Two of these carry a mower's cutting deck, with its engine, on the arms of a parallel lift. 1,200 a year.

Datum: the front pin's axis.
- The rear pin is 648 mm behind and 20 mm lower. Both pins are 12 mm and turn through 49 degrees.
- At each pin the arms form a fork with a 13 mm gap.
- The deck plate is 4 mm thick with its top 105 mm below the datum. It ends 387 mm behind, where a skirt hangs down.
- The rear lift tube, 30 mm in diameter, crosses between the pins, about 540 mm behind the datum. Its axis is 70 mm below the datum with the deck fully up, and 30 mm above it with the deck fully down.
- Each pin may carry 0.8 kN up or down, and 2.3 kN fore and aft when the deck meets a stump.
- Dust and wet grass; no greasing.

The rear pin lies well behind the deck, with the lift tube in the way, so a straight bar cannot join the two pins. The rail stands on edge along the deck, drops behind the skirt, passes under the tube and rises again to the rear eye. With the deck up it clears the tube by 8 mm.

It is 10 mm S355, laser-cut, with 1.5 mm free on each side in the forks. Two tabs, 40 mm long, sit in slots of the deck and place the rail for welding. The eyes have 14 mm holes for dry bushes. They are laser-cut at 13 mm and reamed in line after welding, since the heat moves them.

The weakest place is just behind the deck's edge, where the rail is 31.1 mm deep, measured square to its sloping upper edge. Both loads together on the rear pin bend it there with 163 + 190 N m, about 227 MPa with the direct pull. S235 yields at 235 and would have only 3% in hand; S355 leaves a factor of 1.56. The inner corner at this place has a radius of 10 mm, so that no crack starts there. A sharp corner would also leave the rail only 30.3 mm deep, and at 238 MPa a rail of S235 could stay bent after a stump.

The model, in CadQuery:

```python
"""Deck rail, 10 mm S355, as finished. x is forward, y up and z across; the front pin's axis is at x = 228.4, y = 265."""

from math import asin, cos, degrees, radians, sin
import cadquery as cq

CUT, CUT_LOW, CUT_HIGH = 90, 30, 130
FRONT_SHAFT, REAR_SHAFT = (348, 255), (-300, 235)
ARM = 120
PIN_D = 12
DECK_T = 4
DECK_Z = 160
RAIL_T = 10
RAIL_TABS = (-100, 200)
RAIL_TAB = 40


def polar(length, angle):
    return length * cos(radians(angle)), length * sin(radians(angle))


ARM_RISE = lambda cut: degrees(asin((cut - (CUT_LOW + CUT_HIGH) / 2) / ARM))
ARM_END = polar(ARM, 180 - ARM_RISE(CUT))
SHAFTS = (FRONT_SHAFT, REAR_SHAFT)
DECK_PINS = [(x + ARM_END[0], z + ARM_END[1]) for x, z in SHAFTS]

(front, front_z), (rear, rear_z), eye = *DECK_PINS, 17

# (x, y) or (x, y, radius)
corners = [
    (front + 40, DECK_Z),
    (front + 40, 185),
    (front + eye, front_z),
    (front - eye, front_z),
    (front - 45, 195, 15),
    (-170, 195, 40),
    (-235, 172, 40),
    (rear + 45, 172, 20),
    (rear + eye, rear_z),
    (rear - eye, rear_z),
    (rear - eye, 135, 30),
    (-205, 135, 20),
    (-178, DECK_Z, 10),  # the last corner is at the weakest place
]

rail = cq.Workplane("XY").polyline([c[:2] for c in corners]).close().extrude(RAIL_T / 2, both=True)
for x, y, *r in corners:
    if r:
        rail = rail.edges("|Z").edges(cq.selectors.NearestToPointSelector((x, y, 0))).fillet(r[0])

tabs = cq.Workplane("XY").pushPoints([(x, DECK_Z) for x in RAIL_TABS]).box(RAIL_TAB, 2 * DECK_T, RAIL_T)
eyes = cq.Workplane("XY").pushPoints(DECK_PINS).circle(eye).extrude(RAIL_T / 2, both=True)
holes = cq.Workplane("XY").pushPoints(DECK_PINS).circle(PIN_D / 2 + 1).extrude(RAIL_T, both=True)

result = rail.union(tabs).union(eyes).cut(holes)
```
